An hour meter is pushed into a 45 to 45.6 mm square cut-out from the front, and this part, slid on from behind by hand, must hold its bezel against panels 1 to 6 mm thick with at least 3.4 N, and come off again without tools. The body is 44.8 mm over its flats at the panel's front face, the datum, and tapers 0.5° a side rearward; two opposite flats carry racks 12.2 mm wide and 0.7 mm deep, whose nine steep flanks face the panel at 1.6 mm pitch, from 12.8 to 25.6 mm behind the datum. Everything stays inside a 65 x 65 mm square and within 40 mm of the datum, at -10 to 50 °C; 100,000 are needed a year.

One nylon (PA6) moulding does the work of spring, latch and release, since PA6 bends without cracking.

Two bars, 2.3 mm wide and 3 mm thick, lie beside the cut-out and bow 3 mm toward the panel. A 1.6 mm click leaves their tips bent by at least 1.4 mm. At 1,500 MPa and 21.5 mm of free arm that gives 3.3 N a tip, 13 N in all, a reserve for the nylon's relaxation.

The two pawls are 8.2 mm wide and reach about 0.6 mm into the racks. The collar thins to about 0.8 mm beside them, so that it gives as they click. Their ends step out 2 mm as finger tabs. Four narrow runners, 45 mm apart across the racked flats, centre the collar so that neither pawl slips out. They stand 9.8 mm off centre, clear of the racks.

Over the bars it measures 54.4 mm.

The model, in FreeCAD:

```python
"""Clamp, about the body's axis. z points to the front, and the datum, the panel's front face, is at PANEL_Z.

It is drawn without a panel; on one it sits 3 to 8 mm further back.
"""

from math import cos, radians, sin, tan
import FreeCAD as App
import Part
from FreeCAD import Vector

DRAFT = 0.5
PANEL_Z = 34.5
BEZEL = 48
BODY_FLATS = 44.8
RACK_Z = 8.9
RACK_PITCH = 1.6
RACK_DEPTH = 0.7
COLLAR, COLLAR_R, COLLAR_BORE, COLLAR_Z, COLLAR_TOP = 49.4, 3.3, 45.7, 24, 32.3
BAR_X, BAR_W, BAR_L, BAR_T, BAR_Z, BAR_BOW = 24.9, 2.3, 48, 3, 32.9, 3
MARK_D, MARKS = 1.4, (0.19, 0.5, 0.81)  # ejector marks, as shares of a bar's length
PAWL_W, PAWL_T, PAWL_JOG, PAWL_END, PAWL_TOOTH = 8.2, 1.1, 2, 9.5, 6
PAWL_Z = RACK_Z + PAWL_TOOTH * RACK_PITCH + 0.25
PAWL_FACE = COLLAR / 2 + 0.2
PAWL_STEP = PAWL_Z + 1.2
RUNNER_X, RUNNER_W, RUNNER_FACE = 9.8, 1.2, BODY_FLATS / 2 + 0.1


def polygon(points):
    """A closed wire with straight sides."""
    return Part.makePolygon([*points, points[0]])


def rounded_square(half, radius, z):
    """A wire at the height z, half as wide as given, with round corners."""
    c = half - radius
    centres = [(c, c), (-c, c), (-c, -c), (c, -c)]
    arcs = [
        Part.makeCircle(radius, Vector(x, y, z), Vector(0, 0, 1), 90 * i, 90 * (i + 1))
        for i, (x, y) in enumerate(centres)
    ]
    edges = []
    for arc, following in zip(arcs, arcs[1:] + arcs[:1]):
        start = arc.valueAt(arc.LastParameter)
        end = following.valueAt(following.FirstParameter)
        edges += [arc, Part.makeLine(start, end)]
    return Part.Wire(edges)


def tapered(half, radius, start, end):
    """A rounded square prism that has its full size at the height start and narrows down to end."""
    inset = (start - end) * tan(radians(DRAFT))
    sections = [rounded_square(half - inset, radius - inset, end), rounded_square(half, radius, start)]
    return Part.makeLoft(sections, True, True)


def drafted(profile, width, neutral, angle=DRAFT):
    """A prism of a YZ profile, so wide at the height neutral, that narrows upward by the angle."""
    low, high = (width / 2 + (neutral - z) * tan(radians(angle)) for z in (0, BEZEL))
    sides = polygon([
        Vector(-low, -BEZEL, 0),
        Vector(low, -BEZEL, 0),
        Vector(high, -BEZEL, BEZEL),
        Vector(-high, -BEZEL, BEZEL),
    ])
    sides = Part.Face(sides).extrude(Vector(0, 2 * BEZEL, 0))
    prism = Part.Face(profile).extrude(Vector(2 * width, 0, 0)).translated(Vector(-width, 0, 0))
    return prism.common(sides)


def flat_at(z):
    """Half the body's width over the flats at that height."""
    return BODY_FLATS / 2 - (PANEL_Z - z) * tan(radians(DRAFT))


def under_bar(lift):
    """Three points of the arc that lies so far above a spring bar's underside."""
    slope = 4 * BAR_BOW / BAR_L
    y, z = BAR_L / 2 + (BAR_T - lift) * sin(slope), BAR_Z + BAR_BOW + BAR_T - (BAR_T - lift) * cos(slope)
    return Vector(0, -y, z), Vector(0, 0, BAR_Z + lift), Vector(0, y, z)


def collar_bore():
    """The collar grows thinner toward each pawl, so that it gives with it."""
    half = COLLAR_BORE / 2
    crest = PAWL_FACE - PAWL_T + 0.15
    # The arc runs through (17, half - 0.3)
    rise = crest - (half - 0.3)
    radius = (17**2 + rise**2) / (2 * rise)
    height = COLLAR_TOP - COLLAR_Z
    inset = height * tan(radians(DRAFT))
    bulge = Part.makeBox(2 * 17, BEZEL, BEZEL, Vector(-17, -BEZEL / 2, 0))
    for y in (crest - radius, radius - crest):
        bulge = bulge.common(Part.makeCone(radius - inset, radius, height, Vector(0, y, COLLAR_Z)))
    return tapered(half, COLLAR_R - 1.8, COLLAR_TOP, COLLAR_Z).fuse(bulge)


face, step, root = PAWL_FACE, PAWL_STEP, flat_at(PAWL_Z) - RACK_DEPTH + 0.02
low, high = under_bar(0), under_bar(BAR_T)
top = Part.Arc(*high).toShape()
bar_profile = Part.Wire([
    Part.Arc(*low).toShape(),
    Part.makeLine(low[2], high[2]),
    top,
    Part.makeLine(high[0], low[0]),
])
bar = drafted(bar_profile, BAR_W, BAR_Z).translated(Vector(BAR_X + BAR_W / 2, 0, 0))
# Bracket to the collar
bracket = polygon([
    Vector(COLLAR / 2 - 0.5, -2.5, COLLAR_Z + 2),
    Vector(BAR_X + BAR_W - 0.2, -2.5, COLLAR_TOP - 1),
    Vector(BAR_X + BAR_W - 0.1, -2.5, BAR_Z + 0.5),
    Vector(BAR_X + 0.1, -2.5, BAR_Z + 0.5),
    Vector(COLLAR / 2 - 0.5, -2.5, COLLAR_TOP - 0.5),
])
bracket = Part.Face(bracket).extrude(Vector(0, 5, 0))
bar = bar.fuse(bracket)
for at in MARKS:
    spot = top.valueAt(top.getParameterByLength(at * top.Length))
    bar = bar.cut(Part.makeCylinder(MARK_D / 2, 1, spot + Vector(BAR_X + BAR_W / 2, 0, -0.2)))

pawl_profile = polygon([
    Vector(0, face - 0.15, COLLAR_TOP),
    Vector(0, face - PAWL_T, COLLAR_TOP),
    Vector(0, face - PAWL_T - 0.12, PAWL_Z + 2.9),
    Vector(0, root, PAWL_Z + 0.1),
    Vector(0, root, PAWL_Z),
    Vector(0, face + 0.5, PAWL_Z),
    Vector(0, face + 0.6, PAWL_END),
    Vector(0, face + PAWL_JOG - 0.1, PAWL_END),
    Vector(0, face + PAWL_JOG, step),
    Vector(0, face + 0.3, step),
    Vector(0, face, step + 0.4),
])
pawl = drafted(pawl_profile, PAWL_W, COLLAR_TOP, -DRAFT)

# Runners on the body's flats centre the collar, so that both pawls stay in their racks
runner_profile = polygon([
    Vector(0, RUNNER_FACE, COLLAR_Z),
    Vector(0, BEZEL / 2, COLLAR_Z),
    Vector(0, BEZEL / 2, COLLAR_Z + 7),
    Vector(0, RUNNER_FACE + 0.03, COLLAR_Z + 3),
])
runner = drafted(runner_profile, RUNNER_W, COLLAR_Z)

collar = tapered(COLLAR / 2, COLLAR_R, COLLAR_TOP, COLLAR_Z).cut(collar_bore())
parts = [bar, pawl, *(runner.translated(Vector(x, 0, 0)) for x in (-RUNNER_X, RUNNER_X))]
parts += [part.rotated(Vector(0, 0, 0), Vector(0, 0, 1), 180) for part in parts]

result = collar.multiFuse(parts).removeSplitter()
Part.show(result)
```
